A small robot stands on a bench frame. This piece is the frame's front cross member and carries the foot of one of three columns under the robot.

- It lies on the bench between two side members whose inner faces are 626 mm apart. Measure lengths from its left end.
- The column is 25 mm square and stands on top at 313 mm, 25 mm above the bench. Its lower end has a central M6 thread, 20 mm deep.
- A corner piece at each end needs an M5 fixing in the vertical front face, 15 mm from the end and 12.5 mm above the bench. The side members use nuts for 6 mm slots.
- The column brings down about 60 N, and people push the robot by hand.
- Nothing may stand out below the bench face.
- Dry laboratory, two pieces a year.

The bench carries the weight, so the member mainly has to space the frame and hold fixings. I saw it to 626 mm from 25 mm slotted 6063-T6 profile. That sets the column's height and takes the frame's slot nuts without further machining.

The column is held by an M6 × 30 screw from below, through a 6.6 mm hole at mid-length. Its 11 mm counterbore is 8.3 mm deep. The slot is 7.8 mm deep, so the cutter goes 0.5 mm past its floor and leaves a full flat ring for the head. The 6 mm head then sits 2.3 mm above the bench, and 13.3 mm of screw enters the column's 20 mm thread.

The ends stay plain, because the corner pieces clamp into the slots.

The model, in build123d:

```python
"""Front rail. z runs along it from its left end, y is up, and it lies on the bench with y = -12.5."""

import math
from build123d import *

LEG_ANGLES = (-30, 90, 210)  # right, rear and left leg
THREADS = {1.6: (0.35, 1.8, 3, 1.5, 3.3), 3: (0.5, 3.4, 5.5, 2.5, 6), 4: (0.7, 4.5, 7, 3, 7.5), 5: (0.8, 5.5, 8.5, 4, 9), 6: (1, 6.6, 10, 5, 11)}
PROFILE, SLOT_W = 25, 6.2  # slotted profile 25 x 25, slot 6, core for M6
SLOT_LIP, SLOT_ROOM, SLOT_DEEP, PROFILE_WEB, PROFILE_CORE = 2.2, 14, 7.8, 1.6, 5
CROSS_RAIL_L = 626
COLUMN_R = 63
COLUMNS = [(COLUMN_R * math.cos(math.radians(a + 60)), COLUMN_R * math.sin(math.radians(a + 60))) for a in LEG_ANGLES]


def turned(*outline):
    """A solid of revolution about z from its outline (radius, z)."""
    with BuildPart() as body:
        with BuildSketch(Plane.XZ) as section:
            Polygon(*outline, align=None)
        revolve(section.sketch, Axis.Z)
    return body.part


def cut(tool, places, into):
    """Takes a hole, drawn down from z = 0, out of the piece at each place, going the way `into`."""
    with Locations(*[Plane(origin=p, z_dir=-Vector(into)).location for p in places]):
        add(tool, mode=Mode.SUBTRACT)


def screw_holes(d, depth, sunk, places, into=(0, 0, -1)):
    """Clearance holes with a counterbore for a cap screw."""
    hole, head = THREADS[d][1] / 2, THREADS[d][4] / 2
    cut(turned((0, 0), (head, 0), (head, -sunk), (hole, -sunk), (hole, -depth), (0, -depth)), places, into)


def profile_slot():
    """One slot of the profile, opening toward +y."""
    face, floor = PROFILE / 2, PROFILE / 2 - SLOT_DEEP
    half = [(SLOT_W / 2, face), (SLOT_W / 2, face - SLOT_LIP), (SLOT_ROOM / 2, face - SLOT_LIP), (SLOT_ROOM / 2, SLOT_ROOM / 2 + PROFILE_WEB), (floor - PROFILE_WEB, floor)]
    return [(-x, y) for x, y in half] + half[::-1]


def profile(length):
    """Slotted profile along z, from 0."""
    with BuildPart() as bar:
        with BuildSketch():
            RectangleRounded(PROFILE, PROFILE, 1.5)
            with PolarLocations(0, 4):
                Polygon(*profile_slot(), align=None, mode=Mode.SUBTRACT)
            Circle(PROFILE_CORE / 2, mode=Mode.SUBTRACT)
        extrude(amount=length)
    return bar.part


FRONT_RAIL_HOLES = [CROSS_RAIL_L / 2 + COLUMNS[2][0]]
RAIL_SUNK = SLOT_DEEP + 0.5
holes = FRONT_RAIL_HOLES

with BuildPart() as rail:
    add(profile(CROSS_RAIL_L))
    screw_holes(6, PROFILE, RAIL_SUNK, [(0, -PROFILE / 2, z) for z in holes], (0, 1, 0))  # the columns' screws go in from below

result = rail.part
```
